- Turning half of a wet bearing in a two-stage coolant pump. It also keeps the two impellers apart.
- Shaft: 10 mm ground steel with two flats 8.5 mm apart, 3,450 rpm.
- Impellers: flat steel discs whose facing sides must stand 17 mm apart. A nut clamps the pack with 3 kN, through this ring.
- Bush: alumina, 15 mm bore, 8 mm long, starting 2 mm above the lower disc. The stack's joints can set it up to 0.10 mm off the shaft's axis.
- Side load up to 45 N.
- The impeller eyes have 0.15 mm of radial gap to their sealing rings, which the bearing should guard.
- Lubricant is the coolant itself: emulsion with fine grit, 20 to 60 °C.
- One per pump, 20,000 a year.

Both halves of this bearing live in grit, so the shaft side must be as hard as the bush. Silicon carbide is harder than most grit and runs against alumina with only coolant between. The ring is pressed, fired, then ground on bore, outside and both ends.

The outside is 14.88 mm, which gives 0.06 mm of radial play in the bush. That stops the shaft well before the eyes' 0.15 mm gap is used up. It doesn't cover the full 0.10 mm that the joints may be off; the slender shaft flexes for the rest.

The bore is 10.02 mm. A ceramic ring must not be stretched by its shaft, and from 20 to 60 °C the steel outgrows it by only about 0.003 mm.

At 17 mm the ring is the impellers' spacer too, so the nut holds it and it needs no key. Its ends have 72 mm² inside the 0.3 mm chamfers: 3,000 / 72 = 42 N/mm² of plain compression, which suits a ceramic.

The part in OpenSCAD (millimetres):

```openscad
// Bearing ring. It spaces the two impellers and runs in the bush.

$fn = 96;

PITCH = 18;
PLATE_T = 1;
BUSH_BORE = 15;
BUSH_PLAY = 0.12;
RING_BORE = 10.02;
RING_L = PITCH - PLATE_T;
outside = BUSH_BORE - BUSH_PLAY;
bore = RING_BORE;
length = RING_L;
edge = 0.3;

// Half section of the ring, with all four edges chamfered
module ring_profile() {
    ri = bore / 2;
    ro = outside / 2;
    polygon([
        [ri + edge, 0],
        [ro - edge, 0],
        [ro, edge],
        [ro, length - edge],
        [ro - edge, length],
        [ri + edge, length],
        [ri, length - edge],
        [ri, edge]
    ]);
}

rotate_extrude() ring_profile();
```
